Inside a robot's lift column, a cable harness leaves a port in the rear wall and runs back along an upright fin. Guide blocks shoot past it at 400 mm/s. Design the piece that keeps the two apart.

Zero is the fin's M3 thread nearer the wall; a second lies 32 mm further back at the same height. The wall's face is at -13 beside the fin and at -24 round the port. The port's centre is 37 up and 9 off the fin's face, and its rubber bush is 17.6 wide inside. The harness is at most 14 thick, runs close along the fin, and turns down at 62 back to a tie mount, 28 below zero, which holds it 6 off the fin.

The blocks sweep everything from 18 mm off the fin's face outward, between -20 and 42 back, at all heights. The harness's jacket must not chafe. 400 a year, in a cleanroom.

There are 18 mm between fin and blocks, and the harness takes 14. That leaves 4 for metal and air, so the guard has to be thin sheet: 1.5 mm 304, laser-cut and bent to a Z.

A foot lies on the fin, a shelf runs outward under the harness, and a lip stands up beside it. The lip's outer face is 16 mm off the fin, 2 clear of the blocks, and leaves 14.5 inside. It rises to 48 mm, over the top of the harness at 44. The guard runs from -12 to 44 back, so it starts 1 mm off the wall beside the fin and ends just past the blocks' sweep. The sweep begins 8 mm nearer the wall. There the port's bush keeps the harness's outside within 17.8 mm of the fin and the lip's front end within 14.5, so between the two it stays about 1 mm clear of the blocks.

Two 3.4 mm holes in the foot take the M3 screws, below the shelf and out of the harness's way. The lip's upper corners are rounded to 3 mm and the piece is tumbled, because a laser-cut edge would wear through the jacket.

The harness does lean on the lip. It leaves the port with its outside 16 mm off the fin, and the lip presses it in by 1.5, for which the bush has 1.8 of play; behind the guard the tie mount draws it out again. Tumbling alone would only break the lip's two upright edges, so on the harness's side they have a radius of 0.5 mm. It runs on over the lip's top and along the ends of shelf and foot, all on one face of the sheet, and is put on the flat blank before bending.

CAD program (build123d, mm):

```python
"""Cable guard. A trough on the column's fin, which keeps the harness off the passing guide blocks.

The origin is the robot's, on the floor: the brief's zero lies at (124, -42, 458). x points from the blocks to the fin, y back and z up.
"""

from build123d import *

LEFT = (-1, 0, 0)
CUT = Mode.SUBTRACT
CLEAR = {2: 2.4, 2.5: 2.9, 3: 3.4, 4: 4.5, 5: 5.5, 6: 6.6, 8: 9, 10: 11}
SHEET = 1.5


def grid(us, vs):
    return [(u, v) for u in us for v in vs]


FIN_X = 124
TROUGH_X, TROUGH_Y, TROUGH_Z, TROUGH_SCREWS = 108, (-54, 2), (452, 470, 506), grid([-42, -10], [458])  # foot, floor and lip of the cable guard


def outline(corners):
    """A polygon through (u, v) or (u, v, radius)."""
    with BuildSketch() as sketch:
        with BuildLine():
            Polyline(*[c[:2] for c in corners], close=True)
        make_face()
        for u, v, radius in (c for c in corners if len(c) == 3 and c[2]):
            fillet(sketch.vertices().sort_by_distance((u, v, 0))[0], radius)
    return sketch.sketch if sketch.face().normal_at().Z > 0 else Sketch([-sketch.face()])


def folded(line, thickness):
    """The section of a sheet along its middle line, bent at an inside radius of one thickness."""
    points = [Vector(*p) for p in line]
    runs = [(b - a).normalized() for a, b in zip(points, points[1:])]
    faces = {1: [], -1: []}
    for point, before, after in zip(points, runs[:1] + runs, runs + runs[-1:]):
        mitre = Vector(-before.Y - after.Y, before.X + after.X) / (1 + before.dot(after))
        turn = before.cross(after).Z
        for side, face in faces.items():
            corner = point + mitre * (side * thickness / 2)
            face.append((corner.X, corner.Y, 0 if abs(turn) < 1e-6 else thickness * (1 if turn * side > 0 else 2)))
    return outline(faces[1] + faces[-1][::-1])


def on(axis, level, points):
    """Points (u, v) on the plane square to an axis: (y, z) for x, (x, z) for y, (x, y) for z."""
    return [{"x": (level, u, v), "y": (u, level, v), "z": (u, v, level)}[axis] for u, v in points]


def prism(sketch, axis, start, end, mode=Mode.ADD, draft=0):
    """Extrudes a sketch along an axis; with draft it narrows toward the end."""
    plane = {"x": Plane.YZ.offset(start), "y": Plane.XZ.offset(-start), "z": Plane.XY.offset(start)}[axis]
    way = Vector(on(axis, end - start, [(0, 0)])[0]).normalized()
    profile = plane * sketch
    body = extrude(profile, abs(end - start), dir=way, mode=Mode.PRIVATE if draft else mode)
    if draft:
        walls = [face for face in body.faces() if abs(face.normal_at().dot(way)) < 0.5]
        add(body.solid().draft(walls, Plane(plane.origin, z_dir=way), draft), mode=mode)


def drill(points, way, diameter, depth):
    with Locations(*[Plane(point, z_dir=way) for point in points]):
        Cylinder(diameter / 2, depth, align=(Align.CENTER, Align.CENTER, Align.MIN), mode=CUT)


(foot, floor, lip), back, front = TROUGH_Z, FIN_X - SHEET / 2, TROUGH_X + SHEET / 2
with BuildPart() as part:
    prism(folded([(back, foot), (back, floor), (front, floor), (front, lip)], SHEET), "y", *TROUGH_Y)
    fillet(part.edges().filter_by(Axis.X).group_by(Axis.Z)[-1], 3)
    # the harness leans on the lip's upright edges; their radius runs on round this face of the sheet
    fillet(part.edges().filter_by(Axis.Z).group_by(Axis.X)[1], 0.5)
    drill(on("x", FIN_X, TROUGH_SCREWS), LEFT, CLEAR[3], SHEET)

result = part.part
```
